The skirt of a service robot must be held at its nose, where the column above leaves no way in for a tool.

- Two are needed per robot, 40 a year: one just above the chassis plate, one just under the deck plate. The same piece should serve both.
- The skirt slides on straight from the front. Screws elsewhere keep it from coming forward again.
- Each plate carries an upright stud, 16 mm behind the skirt's inner face: 6 mm shoulder, 20 mm long between the plate and a 10 mm head.
- The skirt is 3 mm ABS, curved to about 117 mm inside and leaning 1 degree inward toward the top.
- The nose may not shift sideways, rise or drop. A knock from the side puts 200 N on one stud.
- The fitter can't see the studs.

With no tool access, the joint has to close by the skirt's own movement. So the block is a fork, bonded to the skirt, that runs onto the stud from the front.

The slot is 6.3 mm wide for the 6 mm shoulder. The block is 19.7 mm high, which leaves 0.3 mm between plate and stud head. Plate and head then stop it up and down, and the slot stops it sideways.

The fitter works blind, so the mouth widens by 1.2 mm on each side, and the upper and lower edges are chamfered 1.5 mm. With both ends chamfered, one piece works on a standing stud and a hanging one.

A 200 N knock presses on 6 x 19.7 mm of slot wall: 1.7 MPa. The bond face is 30 mm long, curved to 117 mm, and leans with the skirt.

PA12 is sintered to this shape without tooling and slides well on steel. Unseen, it stays bare.

The part in CadQuery (millimetres):

```python
"""Nose block."""

import math
import cadquery as cq


WALL = 3
GLUE = 0.15
SKIRT_DRAFT = 1
NOSE_R = 120
BLOCK_SIZE = (26, 30, 20)
BLOCK_HOLE = 16
BLOCK_LEAD_IN = 1.5
STUD_D = 6
STUD_PLAY = 0.3


def wall_block(wall_r, height):
    """The body of a block that is bonded inside the skirt; x = 0 is the skirt's inner face, x points inward and z up."""
    reach, width, _ = BLOCK_SIZE
    edge = GLUE + width ** 2 / (8 * wall_r)
    outline = (
        cq.Workplane("XY")
        .moveTo(edge, width / 2)
        .threePointArc((GLUE, 0), (edge, -width / 2))
        .lineTo(4, -width / 2)
        .lineTo(reach, -7)
        .lineTo(reach, 7)
        .lineTo(4, width / 2)
        .close()
    )
    face = cq.Face.makeFromWires(outline.val())
    face = face.fillet2D(5, cq.Workplane(obj=face).vertices(">X").vals())
    lean = height * math.tan(math.radians(SKIRT_DRAFT))
    body = cq.Solid.extrudeLinear(face, cq.Vector(lean, 0, height))
    return (
        cq.Workplane(obj=body)
        .faces("<Z or >Z")
        .edges()
        .filter(lambda e: e.Center().x > 1)
        .chamfer(BLOCK_LEAD_IN)
    )


def make_nose_block():
    """A fork that slides onto its stud as the skirt goes on: no screw lies under the column."""
    half, mouth = (STUD_D + STUD_PLAY) / 2, BLOCK_SIZE[0] + 1
    jaw = (
        cq.Workplane("XY")
        .moveTo(BLOCK_HOLE, -half)
        .lineTo(BLOCK_HOLE + STUD_D, -half)
        .lineTo(mouth, -half - BLOCK_LEAD_IN)
        .lineTo(mouth, half + BLOCK_LEAD_IN)
        .lineTo(BLOCK_HOLE + STUD_D, half)
        .lineTo(BLOCK_HOLE, half)
        .threePointArc((BLOCK_HOLE - half, 0), (BLOCK_HOLE, -half))
        .close()
        .extrude(BLOCK_SIZE[2])
    )
    return wall_block(NOSE_R - WALL, BLOCK_SIZE[2] - STUD_PLAY).cut(jaw)


result = make_nose_block()
```
